An upright plate, 10 mm thick, carries a 4 kg stepper motor on its outer face, with the centre of mass roughly 60 mm out. Its foot is already located and screwed down. Two identical braces behind it should stop it nodding, without pulling it out of line.

Take the corner between the plate's inner face and the base's top as datum. The plate offers M4 screws 8 and 28 mm above the base. The base offers one M5 screw from below, 31 mm back from the plate; its top surface only begins 24 mm back. Another plate stands 53 mm back. A 40 mm coupling turns beside the brace, its axis 28 mm up and 50 mm to the side, and its clamp screws are reached from above. We make 300 stages a year, so 600 braces.

The load is small. The motor's 39 N at about 70 mm from the plate's inner face is 2.7 N m; shared by two braces, with the upper screw 28 mm up, that is about 50 N a screw. The brace is there for stiffness, so a solid triangle-like piece will do, milled from 6061-T6 flat bar and anodised.

Thickness comes from the threads: 10 mm leaves 2.5 mm each side of the M5. The end against the plate is 36 mm high, enough for both M4 threads. From a 12 mm flat top the edge slopes down at 45 degrees to a 3 mm toe, which makes the foot 45 mm long. Of that, 21 mm rests on the base, around the M5, and 8 mm stays free behind it.

Foot and end must be square to each other, or tightening the second face would drag the plate. The end is drawn up first, the foot last.

CAD program (build123d, mm):

```python
"""Bracket arm."""

import math
from build123d import *

PITCH = {2: 0.4, 3: 0.5, 4: 0.7, 5: 0.8, 6: 1, 8: 1.25}
SHORT_TAP = {3: 6, 4: 8, 5: 10, 6: 12}  # depth of a blind thread
RUN_OUT = 3  # pitches that the drill goes past a blind thread
POINT = 140  # drill point
ARM_T = 10
ARM_H = 36
ARM_FLAT = 12
ARM_TOE = 3
ARM_L = ARM_FLAT + ARM_H - ARM_TOE  # the edge slopes at 45 degrees
ARM_SCREW_Z = (8, 28)  # M4, above the floor
ARM_FOOT_SCREW = 31  # from the motor plate


def blind_hole(d, depth, core, drilled):
    """Runs down from z = 0: d wide to depth, then as the drill left it."""
    tip = core / 2 / math.tan(math.radians(POINT / 2))
    with BuildPart() as hole:
        with BuildSketch(Plane.XZ):
            Polygon((0, 0), (0, -drilled - tip), (core / 2, -drilled), (core / 2, -depth), (d / 2, -depth), (d / 2, 0), align=None)
        revolve(axis=Axis.Z)
    return hole.part


def tapped_hole(d, depth=None):
    depth = depth or SHORT_TAP[d]
    return blind_hole(d, depth, d - PITCH[d], depth + RUN_OUT * PITCH[d])


def facing(at, normal):
    return Plane(origin=at, z_dir=normal).location


with BuildPart() as arm:
    with BuildSketch(Plane.XZ):
        Polygon((0, 0), (0, ARM_H), (-ARM_FLAT, ARM_H), (-ARM_L, ARM_TOE), (-ARM_L, 0), align=None)
    extrude(amount=ARM_T / 2, both=True)
    with Locations([facing((0, 0, z), (1, 0, 0)) for z in ARM_SCREW_Z]):
        add(tapped_hole(4), mode=Mode.SUBTRACT)
    with Locations(facing((-ARM_FOOT_SCREW, 0, 0), (0, 0, -1))):
        add(tapped_hole(5), mode=Mode.SUBTRACT)

result = arm.part
```
